- Task: clamp a steering pinion down onto the collar of its gearbox shaft.
- Datum: the floor of the pinion's top recess. The recess is 31 mm across and 6 mm deep.
- The splined opening in that floor is 16.1 mm across. The shaft ends 0.5 mm below the floor and has an M5 thread, 12 mm deep.
- The vehicle's underside passes 11 mm above the floor as the unit steers.
- Spline and teeth carry the torque; the cap sees only clamping and vibration.
- It lies open to dust and damp. 400 a year.

The cap has to bridge the splined opening and press on the pinion, not on the shaft. At 19 mm across it overlaps the 16.1 mm opening by about 1.5 mm all round. The shaft's end stays 0.5 mm short, so the screw's whole force reaches the pinion.

It is 7 mm high, and a countersink takes an M5 screw flush. That leaves 4 mm below the passing vehicle and over 4 mm of metal under the countersink. A 16 mm screw then reaches 8.5 mm into the shaft.

The top edge is bevelled to 14 mm. Stainless 303 needs no coating in this open place and turns easily. The cap is drilled, countersunk and parted from bar, then faced from the other side.

The model, in CadQuery:

```python
"""Pinion cap."""

import cadquery as cq

CLEARANCE = {4: 4.5, 5: 5.5, 6: 6.6, 8: 9}
SUNK_HEAD = {5: (11.2, 3), 8: (17.92, 5)}  # ISO 10642: head, key
CAP_D = 19
CAP_TOP_D = 14
CAP_H = 7
CAP_M = 5

cap = (
    cq.Workplane("XY")
    .circle(CAP_D / 2)
    .extrude(CAP_H)
    .faces(">Z")
    .edges()
    .chamfer((CAP_D - CAP_TOP_D) / 2)
    .faces(">Z")
    .workplane(origin=(0, 0, CAP_H))
    .cskHole(CLEARANCE[CAP_M], SUNK_HEAD[CAP_M][0], 90)
)

result = cap
```
